This cover closes the left side of a quadcopter's body against grass and knocks. Datum: craft centre at ground level, x left, y rearward, z up.

It lies against side faces at x = 16.5. An M2 thread at y = -59, z = 21 and a pilot for a 2.2 mm tapping screw at y = 74, z = 17 hold it. The bottom plate's top is at z = 7.5, under the cover's lower edge, and the top plate's underside is at z = 36.5.

Inside, boards reach x = 20 between y = ±20. The lower board's two corner lobes reach x = 24.3, y = ±17.7 at z = 18 to 19.6. Two arms leave at 45 degrees under the lobes, with a plate on them up to z = 14.5 and three 1.8 mm leads above each. A USB-C socket faces out at y = 0, z = 29.8; plug bodies measure 12.35 x 6.5 mm. A hot transmitter sits at y = 37 to 69, z = 10 to 19.

Make 5,000 a year, light, for outdoor use.

A stiff, light shell with this many bulges is a moulding. I use polycarbonate for its toughness, 1.2 mm thick, with 0.8 mm radii in the inside corners.

The flat wings lie on the side faces. Over the boards the wall steps out to x = 23, which leaves 1.8 mm inside. Two hoods flare downward over the board's lobes and clear them by about half a millimetre.

The lower edge arches over both arms, and 8 mm notches up to z = 22 let the leads out. Another cut in the lower edge, from y = 58 to 70.5, releases the transmitter's heat. The USB opening is 13 x 7 mm, so a plug's body passes with about 0.3 mm a side.

The screw holes are 2.4 mm. Liquid thread lock cracks polycarbonate, so the screws need a dry patch. Raised facets of 0.4 mm decorate the outside.

The model, in FreeCAD:

```python
"""Cover left."""

import math
import FreeCAD as App
import Part
from FreeCAD import Vector

BOTTOM_Z, BOTTOM_T = 4.5, 3
ARM_T = 5
CENTRE_T, TOP_T = 2, 2
FRAME_HEIGHT = 34
ARM_Z = BOTTOM_Z + BOTTOM_T
DECK_Z = ARM_Z + ARM_T
CENTRE_TOP = DECK_Z + CENTRE_T
ROOF_Z = BOTTOM_Z + FRAME_HEIGHT
TOP_Z = ROOF_Z - TOP_T
BODY_HALF = 16.5
POST_Y = 29
M2_CLEAR = 2.2
PRESS_NUT_H = 1.5
POST_Z = CENTRE_TOP + PRESS_NUT_H
COVER_T, COVER_X, COVER_BULGE_Y, COVER_WING_Y, COVER_FRONT, COVER_BACK = 1.2, 23, 16, 22, -61.5, 77
HOOD_TOP, HOOD_LOW, HOOD_U, HOOD_V = 32, 19, (28, 33.3), (4.6, 7)
LEAD_NOTCH_W, LEAD_NOTCH_Z, LEDGE_SLOPE = 8, 22, 5
COVER_RELIEF = 0.4
COVER_FILLET = 0.8  # in the corners between the walls, on the inside
COVER_FACETS = [[(-55, 25.5), (-37, 26.5), (-34, 30.5), (-40, 30.5), (-55, 28.5)], [(27, 32.8), (41, 32.8), (42.5, 34.8), (27, 34.8)],
                [(39, 19), (45, 12), (55, 12), (55, 19), (62.5, 26), (75, 26), (75, 29.5), (50, 33.5)]]
COVER_SCREWS = [(-59, 21), (74, 17)]
USB_Y, USB_W, USB_H = 0, 13, 7  # passes a USB-C plug's body of 12.35 x 6.5
RAIL_FRONT = 55
BOARD_T = 1.6
GROMMET_LIP = 2
SPACER_H = 3
ESC_Z = POST_Z + GROMMET_LIP
FC_Z = ESC_Z + BOARD_T + 2 * GROMMET_LIP + SPACER_H


def outline(corners, grow=0):
    """A wire through the counterclockwise corners (x, y) or (x, y, radius), all of its edges moved out by grow."""
    points = [Vector(c[0], c[1], 0) for c in corners]
    runs = []
    for k, corner in enumerate(corners):
        come = (points[k] - points[k - 1]).normalize()
        go = (points[(k + 1) % len(points)] - points[k]).normalize()
        turn = math.atan2(come.cross(go).z, come.dot(go))
        out = Vector(come.y + go.y, -come.x - go.x, 0).normalize()
        at = points[k] + out * (grow / math.cos(turn / 2))
        radius = corner[2] + math.copysign(1, turn) * grow if len(corner) > 2 and abs(turn) > 1e-6 else 0
        if radius > 0:
            back, sag = radius * math.tan(abs(turn) / 2), radius * (1 / math.cos(turn / 2) - 1)
            runs.append([at - come * back, at - out * math.copysign(sag, turn), at + go * back])
        else:
            runs.append([at])
    edges = []
    for run, after in zip(runs, runs[1:] + runs[:1]):
        if len(run) == 3:
            edges.append(Part.Arc(*run).toShape())
        edges.append(Part.makeLine(run[-1], after[0]))
    return Part.Wire(edges)


def side_view(x, corners, grow=0):
    """An outline on the plane at x, its corners given in the product's y and z."""
    wire = outline(corners, grow)
    wire.Placement = App.Placement(Vector(x, 0, 0), App.Rotation(Vector(1, 1, 1), 120))
    return wire


def side_prism(corners):
    """A side view's outline, extruded through the cover."""
    return Part.Face(side_view(BODY_HALF - 1, corners)).extrude(Vector(20, 0, 0))


def rounded_rectangle(y, z, width, height, radius):
    """The corners of a rectangle centred on y, z."""
    return [(y + a * width / 2, z + b * height / 2, radius) for a, b in ((-1, -1), (1, -1), (1, 1), (-1, 1))]


def cover_form(inset, radius=0):
    """All that lies behind the left cover's face, or behind a face inset under it whose corners have that radius."""
    wing, root = BODY_HALF + COVER_T, 2 * (BODY_HALF + COVER_T) - COVER_X

    # flares over the speed controller's motor pads
    sections = []
    for share in (0, 1.3):
        u, v = [a + (b - a) * share - inset * 1.08 for a, b in (HOOD_U, HOOD_V)]
        z = HOOD_TOP + (HOOD_LOW - HOOD_TOP) * share
        section = Part.makePolygon([Vector(18, -v, z), Vector(u, -v, z), Vector(u, 14, z), Vector(18, 14, z), Vector(18, -v, z)])
        section.rotate(Vector(0, 0, 0), Vector(0, 0, 1), 45)
        sections.append(section)
    hood = Part.makeLoft(sections, True, True)
    if radius:
        low = hood.BoundBox.ZMin
        hood = hood.makeFillet(radius, [e for e in hood.Edges if e.CenterOfMass.z > low + 1])
    bottom = min(hood.Faces, key=lambda f: f.CenterOfMass.z)
    hood = hood.fuse(bottom.extrude(Vector(0, 0, -10)))

    # over the board stack, up to the ledge beside the top plate
    far = 2 * COVER_WING_Y - COVER_BULGE_Y
    plan = [(0, -far), (root, -far), (COVER_X, -COVER_BULGE_Y), (COVER_X, COVER_BULGE_Y), (root, far), (0, far)]
    bulge = Part.Face(outline(plan, -inset)).extrude(Vector(0, 0, 50))
    above = Part.makeBox(100, 100, 50, Vector(-50, -50, 0))
    above.Placement = App.Placement(Vector(wing - inset, 0, TOP_Z - inset), App.Rotation(Vector(0, 1, 0), LEDGE_SLOPE))
    bulge = bulge.cut(above).Solids[0]
    if radius:
        bulge = bulge.makeFillet(radius, [e for e in bulge.Edges if e.CenterOfMass.z > 1])

    form = Part.makeBox(wing - inset, 200, 50, Vector(0, -100, 0))
    return form.fuse(bulge).fuse(hood).fuse(hood.mirror(Vector(0, 0, 0), Vector(0, 1, 0)))


COVER_ARCH = [(POST_Y + 6.5, ARM_Z), (POST_Y + 6.5, 13), (POST_Y + 1, HOOD_LOW), (14, HOOD_LOW), (10, CENTRE_TOP + 0.3)]
COVER_VENT = [(58, ARM_Z), (58, 18, 2), (64, 24, 2), (70.5, 24, 1), (70.5, 13, 2)]  # lets out the transmitter's heat
COVER_SIDE = [(COVER_FRONT, ARM_Z), *[(-y, z) for y, z in COVER_ARCH], *COVER_ARCH[::-1], *COVER_VENT, (COVER_BACK, 13, 2), (COVER_BACK, 31, 2),
              (RAIL_FRONT, TOP_Z - 1.5, 4), (RAIL_FRONT - 6, TOP_Z), (-33, TOP_Z, 3), (-40, 32, 6), (-57, 30, 3), (COVER_FRONT, 26, 3)]


def side_cover():
    cover = cover_form(0).cut(cover_form(COVER_T, COVER_FILLET))
    cover = cover.common(side_prism(COVER_SIDE))
    for facet in COVER_FACETS:
        base = side_view(BODY_HALF + COVER_T, facet)
        top = side_view(BODY_HALF + COVER_T + COVER_RELIEF, facet, -1.5 * COVER_RELIEF)
        cover = cover.fuse(Part.makeLoft([base, top], True, True))
    for y, z in COVER_SCREWS:
        cover = cover.cut(Part.makeCylinder(M2_CLEAR / 2 + 0.1, 20, Vector(BODY_HALF - 1, y, z), Vector(1, 0, 0)))
    notch_y = HOOD_U[1] * math.sin(math.radians(45)) - 0.6
    for y in (notch_y, -notch_y):
        cover = cover.cut(side_prism(rounded_rectangle(y, HOOD_LOW, LEAD_NOTCH_W, 2 * (LEAD_NOTCH_Z - HOOD_LOW), 1)))
    return cover


# for the USB-C plug
usb = side_prism(rounded_rectangle(USB_Y, FC_Z + BOARD_T + 1.6, USB_W, USB_H, 2))

result = side_cover().cut(usb).removeSplitter()
Part.show(result)
```
